Wanted: the front closure of a 16 mm air cylinder bore, which also houses the rod's bearing and seals. Depths are from the body's front face.

- Body: 17 mm mouth to 6.2, then a 16.7 mm seat to 32.5, then the bore. An O-ring in the seat, at 8 to 9.4, seals on this part. An air gallery round it, 21 to 32, must connect to the bore.
- A circlip holds the part from outside; its inner face is at 2.5.
- Inside, on the 8 mm rod: a wiper 15 x 3 mm outermost, a ball bush 15 x 24 mm, and a lip seal 12 x 2.2 mm.
- A soft ring, 12.6 mm outside, 8.6 mm inside and 2 mm thick, with a 0.3 mm barb at its foot, must meet the piston at 36.

The piston's blow is 520 N, proof pressure 1.05 MPa, bush load under 20 N. Quantity: 6,000 a year.

Every surface here is round and concentric, so the part is turned from 6061 bar and anodised. Barrel and bush bore are cut in one chucking, because the bush's position depends on both.

The barrel is 16.67 mm and the bore for wiper and bush is 15 mm, 27 mm deep. That leaves a wall of 0.835 mm, loaded by a blow to 520 / 41.5 = 13 MPa. A 16.95 mm flange rests against the circlip.

Past a 1 mm wall behind the bush, the nose shrinks to 15 mm, so air from the gallery passes round it into the bore. The 30 degree cone between nose and barrel also leads the part through the O-ring. The nose holds the lip seal's groove and an undercut recess 1 mm deep for the soft ring.

The weakest place is the 0.9 mm land between recess and seal groove. A 520 N blow bends it to about 70 MPa, against a yield of 240.

The part in CadQuery (millimetres):

```python
"""Short rod cover. The outer face is z = 0, 2.5 mm inside the body's front face, and z runs toward the piston."""

import math
import cadquery as cq

EDGE = 0.3  # lead-in and edge chamfer
SMALL_EDGE = 0.2
MOUTH_D = 17  # of the body, round the flange
SEAT_D = 16.7
LEAD_ANGLE = 30  # of every cone and ramp that a seal passes
BUSH_D, BUSH_L = 15, 24  # standard linear ball bush LM8UU, for a housing of 15 H7
DUST_SEAL_L = 3
ROD_SEAL_D = 12
BUMPER_D = 12.6
BUMPER_SUNK = 1
BARB, BARB_LAND, BARB_PLAY = 0.3, 0.2, 0.1  # a bumper snaps into an undercut by this barb
BARB_L = BARB + BARB_LAND
UNDERCUT_W = BARB_L + BARB_PLAY
SEAL_GROOVE_W = 2.6
FLANGE_D = MOUTH_D - 0.05
FLANGE_L = 3.5
COVER_FIT = 0.03  # g6 after anodising
COVER_D = SEAT_D - COVER_FIT
NOSE_D = 15  # air passes round the nose
ROD_HOLE = 8.4
BUSH_FLOOR, BUSH_WALL = DUST_SEAL_L + BUSH_L, 1
SHORT_BARREL = BUSH_FLOOR + BUSH_WALL
SEAL_BACK = 4.5  # the rod seal's heel to the end of the nose
SHORT_COVER_L = SHORT_BARREL + SEAL_BACK


def cone_length(step):
    """The length of a lead-in that rises by step."""
    return step / math.tan(math.radians(LEAD_ANGLE))


def groove_cut(d, z, width):
    """The cutter for a groove round the z axis with its floor at diameter d."""
    return cq.Workplane("XY", origin=(0, 0, z)).circle(d / 2).extrude(width)


def bumper_seat(top, floor):
    """The cutter for a bumper's undercut recess, from z = top down to z = floor."""
    recess = cq.Workplane("XY", origin=(0, 0, floor)).circle(BUMPER_D / 2).extrude(top - floor)
    return recess.union(groove_cut(BUMPER_D + 2 * BARB, floor, UNDERCUT_W))


def cover_flange(flange, r):
    """The corners of a cover's flange, and of its cone down to a barrel of radius r."""
    rim = FLANGE_D / 2
    return [(rim - SMALL_EDGE, 0), (rim, SMALL_EDGE), (rim, flange), (r, flange + cone_length(rim - r))]


barrel = SHORT_BARREL
length = SHORT_COVER_L

r, nose, bush = COVER_D / 2, NOSE_D / 2, BUSH_D / 2
section = cover_flange(FLANGE_L, r) + [
    (r, barrel),
    (nose, barrel + cone_length(r - nose)),
    (nose, length - EDGE),
    (nose - EDGE, length),
    (ROD_HOLE / 2, length),
    (ROD_HOLE / 2, BUSH_FLOOR),
    (bush, BUSH_FLOOR),
    (bush, EDGE),
    (bush + EDGE, 0),
]
cover = (
    cq.Workplane("XZ")
    .polyline(section)
    .close()
    .revolve(360, (0, 0, 0), (0, 1, 0))
    .cut(groove_cut(ROD_SEAL_D, length - SEAL_BACK, SEAL_GROOVE_W))
    .cut(bumper_seat(length, length - BUMPER_SUNK))
)

result = cover
```
